The tank cover on the robot's back hangs on two of these arms. Positions are in plan from the pivot axis.

The arm starts on a steel column's rear face, 84.5 mm forward, which spans 12 mm inboard to 13 mm outboard. On the way a cable harness climbs 61 mm forward and 4 mm inboard; guide it through a 28 mm hole with a grommet for 6 mm plate. The side skin is 13 mm outboard. The arm passes the rear panel, 15 to 17 mm forward, through an opening inboard of the axis.

It carries two pins with 11 mm collars and M4 screws: the pivot, and a stop 19.7 mm inboard and 13.8 mm rearward. The shut cover's side wall is 6.8 mm outboard, with its edge 11 mm forward. It opens 95°, and that edge ends about 12 mm inboard.

Allow 100 N down on the pivot and 8 N m against the stop. Yearly: 400.

Everything lies in one plane, so the arm is a flat profile, laser-cut from the 6 mm plate that the grommet needs. It is mild steel, welded to the column and coated with the frame.

The cover's edge decides the outline. As the cover opens, that edge swings through the straight line between column and pivot. The arm is therefore cranked inboard, and a notch whose wall is 15 mm inboard leaves the edge about 3 mm. The cranked part is 16 mm wide and passes inside the panel's opening.

Each pin gets an 11 mm round seat and a 4.5 mm hole. The harness eye keeps a 3 mm rim toward the skin and 8 mm inboard. The weakest section for vertical load lies 68 mm from the pivot, where both sides together are 9.1 mm wide: 100 × 68/(9.1 × 6²/6) = 125 MPa. Against the stop, 8 N m in the 16 mm arm gives 8,000/256 = 31 MPa.

The model, in build123d:

```python
"""Hinge lug. Reaches from the rear upright round the harness, and carries pivot and stop pin. Cranked, so that the cover's edge swings in behind it."""

from build123d import *

HEAVY = 6
CLEAR = {3: 3.4, 4: 4.5, 5: 5.5, 6: 6.6, 8: 9}  # clearance holes
SIDES = (1, -1)  # left, right
CABLE_WAYS, WAY_D = [(s * 192, 154) for s in SIDES], 28  # power rises on the left, signals on the right
TUBE = 25
FRAME_REAR = 118
WAY_RIM = 3
PIVOT_COLLAR = 11
COVER_PIVOT = (196, 215)
STOP_PIN_R = 24
STOP_PIN_ANGLE = 145
CUT = Mode.SUBTRACT
STOP_PIN = Vector(STOP_PIN_R, 0).rotate(Axis.Z, STOP_PIN_ANGLE)

way, root, r = Vector(CABLE_WAYS[0]) - Vector(COVER_PIVOT), FRAME_REAR + TUBE / 2 - COVER_PIVOT[1], PIVOT_COLLAR / 2
with BuildPart() as lug:
    with BuildSketch():
        Polygon((-12, root), (10, root), (10, way.Y), (4, way.Y + 14), (-15, -22), (-15, -4), (0, -4), (3, 4), STOP_PIN + Vector(3, 4), (-31, 8),
                (-31, -30), (-26, way.Y), align=None)
        with Locations((0, 0), STOP_PIN):
            Circle(r)
            Circle(CLEAR[4] / 2, mode=CUT)
        with Locations(way):
            Circle(WAY_D / 2 + WAY_RIM)
            Circle(WAY_D / 2, mode=CUT)
    extrude(amount=HEAVY)

result = lug.part
```
